After a robot's motor or battery is changed, a fitter turns each of four joints until two marks line up by eye, one on each side of the joint. This is that mark, screwed on a flat pad of at least 22 × 8.5 mm with two M3 threads 11 mm apart, at radii from 42 to 178 mm; the encoder finds the exact angle within one motor turn, so at the smallest radius the marks need only agree within 1.6 mm. Eight per robot make 3,200 a year, in a dusty welding shop.

Reading within 1.2 mm by eye, which is what the screws' play leaves, asks for a clear edge, not precision. A V notch 3 mm wide and 2.5 mm deep in the middle of one long side does it, and two notches facing each other are easy to judge.

The tag is 18 × 8 mm, cut by laser from 2 mm S235 with its notch in the same pass. On the shallowest pad the threads lie 3 mm from the edge, so the tag stands 1 mm over it, which does no harm. At 3,200 a year a punching tool would save little on so small a piece. Zinc plating keeps the edge bright against a painted casting.

Two Ø3.4 holes take the M3 screws. Their 0.2 mm of play each way comes to 0.4 mm between the two tags of a joint. That is a quarter of what is allowed and leaves 1.2 mm for the eye, so no dowels are needed. The holes leave 1.8 mm of metal at the ends, and button heads 5.7 mm wide stay 2.6 mm clear of the notch.

CAD program (CadQuery, mm):

```python
"""Zero tag."""

import cadquery as cq

CLEAR = {3: 3.4, 4: 4.5, 5: 5.5, 6: 6.6, 8: 9, 10: 11, 12: 13.5, 14: 15.5}
TAG = (18, 8)
TAG_T = 2
TAG_PITCH = 11

u, v = TAG[0] / 2, TAG[1] / 2

result = (
    cq.Workplane("XY")
    .polyline([(-u, -v), (u, -v), (u, v), (1.5, v), (0, v - 2.5), (-1.5, v), (-u, v)])
    .close()
    .extrude(TAG_T)
    .cut(cq.Workplane("XY").rarray(TAG_PITCH, 1, 2, 1).circle(CLEAR[3] / 2).extrude(TAG_T))
)
```
